- Visible right upper arm of a child-sized robot; it swings with the shoulder and carries the forearm.
- Datum: shoulder axis and the arm's middle plane; x runs down the arm.
- Hub: a flat flange of 46 mm diameter, its face 37 inward of the middle plane, with three M4 screws on a 35 mm circle. An M8 hexagon bolt head, 13 across flats and 5.3 high, sits on the hub's middle on the arm's side and must not turn.
- Forearm: joins at x 170 with an oval spigot, 74 front to back, 62 across and 18 long, centred 43 behind the axis line.
- The torso's side wall is 44 inward of the middle plane.
- The shoulder slips at 3 N m when a visitor pulls the arm.
- Rounded, human look. Three a year.

A curved hollow shape needed three times a year does not pay for a mould, so it is printed in PETG, standing on its flat elbow end. The walls are about 2 mm to keep the arm light.

The load enters at the hub. There a solid pad, 48 mm across and 14 mm thick, backs the flange, and a 3 mm web ties it to the outer wall so that the thin skin does not flex. Within 28 mm of the hub's axis the skin is thickened inward to 35 from the middle plane, so that it joins the pad over 2 mm. A plain 2 mm skin would not meet the pad all round: the pad's face is 37 from the middle plane, but toward the elbow and the rear the skin's inner face would be up to 37.7 out, which would leave a slit up to 0.7 mm wide and about 19 mm long. Three 5 mm holes, 10 mm deep, take threaded inserts, because screws driven into plastic would wear with refitting. At 3 N m each carries 3,000 / (3 x 17.5) = 57 N. A hexagonal pocket, 13.4 mm across and 5.5 mm deep, keeps the bolt from turning.

At the elbow the wall thickens to a ring with an oval socket. It has 0.2 mm of room for glue all round and opens into the hollow, so the 18 mm spigot does not bottom. The arm's inner side stays 4 mm off the torso.

The part in CadQuery (millimetres):

```python
"""Right upper arm. A hollow shell, with a pad for the hub on its inner side: three inserts and a pocket for the bolt's head."""

import math
import cadquery as cq

LEVER_Y = 99  # outer face of cranks and hip levers
LEVER_T = 6
BALL_W = 9
BALL_SPACER = 3
LEG_ROD_Y = LEVER_Y + BALL_SPACER + BALL_W / 2
ARM_ROD_Y = LEG_ROD_Y + BALL_SPACER + BALL_W
SOCKET_FIT = 0.4
ARM_Y = 181
ARM_ROWS = [(-12, 0, 46, 39, 2.2), (50, -24, 47, 40, 2.2), (100, -37, 46, 39, 2.2), (170, -43, 43, 36, 2.2),
            (240, -32, 41, 34, 2.3), (315, -12, 40, 31, 2.4), (380, 0, 41, 26, 2.6), (422, 3, 39, 21, 2.8)]  # along, forward, half width, half thickness, fullness
ARM_DOMES, ARM_WALL = (46, 24), 2  # depth of the round ends
ELBOW, SPIGOT, SPIGOT_L, GLUE_GAP = ARM_ROWS[3], (37, 31), 18, 0.2  # the forearm's oval spigot is glued into the upper arm
SHOULDER_LEVER_Y = ARM_ROD_Y + BALL_W / 2 + BALL_SPACER  # the lever's inner face
ARM_BOLT = 8
FRICTION_T = 2
ARM_WEB, ARM_WEB_END = 3, 45  # a web ties the hub's pad to the arm's outer wall
HUB_D = 46
HUB_L = 10
HUB_PCD = 35
HUB_ANGLES = (0, 120, 240)
HUB_PAD = 14
PAD_Y = SHOULDER_LEVER_Y + LEVER_T + FRICTION_T + HUB_L  # where the arm sits on its hub


def section(x, z, half_z, half_y, n):
    """A rounded outline across X at x. n: 2 an ellipse, 3 full."""
    edges = []
    for high in (half_z, -half_z):
        turns = [k * math.pi / 400 for k in range(401)]
        fine = [cq.Vector(x, half_y * math.copysign(abs(math.cos(t)) ** (2 / n), math.cos(t)), z + high * round(math.sin(t), 12) ** (2 / n)) for t in turns]
        run = [0]
        for a, b in zip(fine, fine[1:]):
            run.append(run[-1] + (b - a).Length)
        spots = [(sum(r <= s for r in run) - 1, s) for s in (run[-1] * k / 12 for k in range(1, 12))]
        points = [fine[0], *(fine[i] + (fine[i + 1] - fine[i]) * ((s - run[i]) / (run[i + 1] - run[i])) for i, s in spots), fine[-1]]
        ways = [cq.Vector(0, 0, math.copysign(run[-1] / 12, way * high)) for way in (1, -1)]
        edges.append(cq.Edge.makeSpline(points, tangents=ways, parameters=list(range(13)), scale=False))
    return cq.Wire.assembleEdges(edges)


def domed(row, neighbour, depth):
    """Rows that close an end over depth, carrying on in the line from its neighbour."""
    x, z, half_z, half_y, n = row
    drift = (z - neighbour[1]) / (x - neighbour[0])
    return [(x + (reach := depth * math.sqrt(1 - f * f)), z + drift * reach, half_z * f, half_y * f, n) for f in (0.12, 0.2, 0.3, 0.4, 0.5, 0.6, 0.7, 0.8, 0.87, 0.93, 0.97, 0.99, 1)]


def even(rows, count):
    """Rows at even steps, on curves that pass through the given ones and never overshoot them."""
    steps = [math.hypot(b[0] - a[0], max(abs(v - u) for u, v in zip(a[1:], b[1:]))) for a, b in zip(rows, rows[1:])]
    rates = [[(v - u) / h for u, v in zip(a, b)] for a, b, h in zip(rows, rows[1:], steps)]
    slopes = [rates[0], *([2 * p * q / (p + q) if p * q > 0 else 0 for p, q in zip(a, b)] for a, b in zip(rates, rates[1:])), rates[-1]]
    out = []
    for i in range(count):
        s, k = i * sum(steps) / (count - 1), 0
        while k < len(steps) - 1 and s > steps[k]:
            s, k = s - steps[k], k + 1
        t, h = s / steps[k], steps[k]
        out.append([(1 + 2 * t) * (1 - t) ** 2 * a + t * (1 - t) ** 2 * h * p + t * t * (3 - 2 * t) * b + t * t * (t - 1) * h * q
                    for a, b, p, q in zip(rows[k], rows[k + 1], slopes[k], slopes[k + 1])])
    return out


def arm_body(wall=0):
    """The whole arm along X, or the room inside it."""
    rows = [(x, z, half_z - 1.1 * wall, half_y - wall, n) for x, z, half_z, half_y, n in ARM_ROWS]
    rows = domed(rows[0], rows[1], wall - ARM_DOMES[0]) + rows[1:-1] + domed(rows[-1], rows[-2], ARM_DOMES[1] - wall)[::-1]
    return cq.Solid.makeLoft([section(*row) for row in even(rows, 40)])


def upper(x, wall=0):
    """The arm's body, or the room inside it, from the shoulder to x."""
    side = cq.Workplane("YZ", origin=(x, 0, 0)).rect(300, 300).extrude(-300)
    return cq.Workplane(obj=arm_body(wall)).intersect(side)


NUTS = {4: (7, 3.2, 5), 6: (10, 5.2, 7), 8: (13, 6.8, 9.2)}  # ISO 10511: across flats, hexagon's height, height over the insert

pad = cq.Plane(origin=(0, ARM_Y - PAD_Y, 0), xDir=(1, 0, 0), normal=(0, 1, 0))

web = cq.Workplane(origin=(ARM_WEB_END - ELBOW[0] / 2, 0, 0)).box(ELBOW[0], ELBOW[0], ARM_WEB)
skin = cq.Workplane(pad).workplane(offset=-ARM_WALL).circle(HUB_D / 2 + 1 + 2 * ARM_WALL).extrude(HUB_PAD)  # thicker skin round the pad, so that they join
room = upper(ELBOW[0] - SPIGOT_L, ARM_WALL).cut(web).cut(skin)

socket = (
    cq.Workplane("YZ", origin=(ELBOW[0], 0, ELBOW[1]))
    .ellipse(SPIGOT[1] + GLUE_GAP, SPIGOT[0] + GLUE_GAP)
    .extrude(-SPIGOT_L - 2)
)
inserts = (
    cq.Workplane(pad)
    .polarArray(HUB_PCD / 2, 0, 360, len(HUB_ANGLES))
    .circle(5 / 2)
    .extrude(-10)
)
corner = (NUTS[ARM_BOLT][0] + SOCKET_FIT) / 2 / math.cos(math.pi / 6)
bolt_head = (
    cq.Workplane(pad)
    .polyline([(corner * math.cos(k * math.pi / 3), corner * math.sin(k * math.pi / 3)) for k in range(6)])
    .close()
    .extrude(-5.5)
)

result = (
    upper(ELBOW[0])
    .cut(room)
    .cut(socket)
    .union(cq.Workplane(pad).circle(HUB_D / 2 + 1).extrude(-HUB_PAD))
    .cut(cq.Workplane(pad).circle(HUB_D / 2 + 1).extrude(HUB_PAD))
    .cut(inserts)
    .cut(bolt_head)
)
```
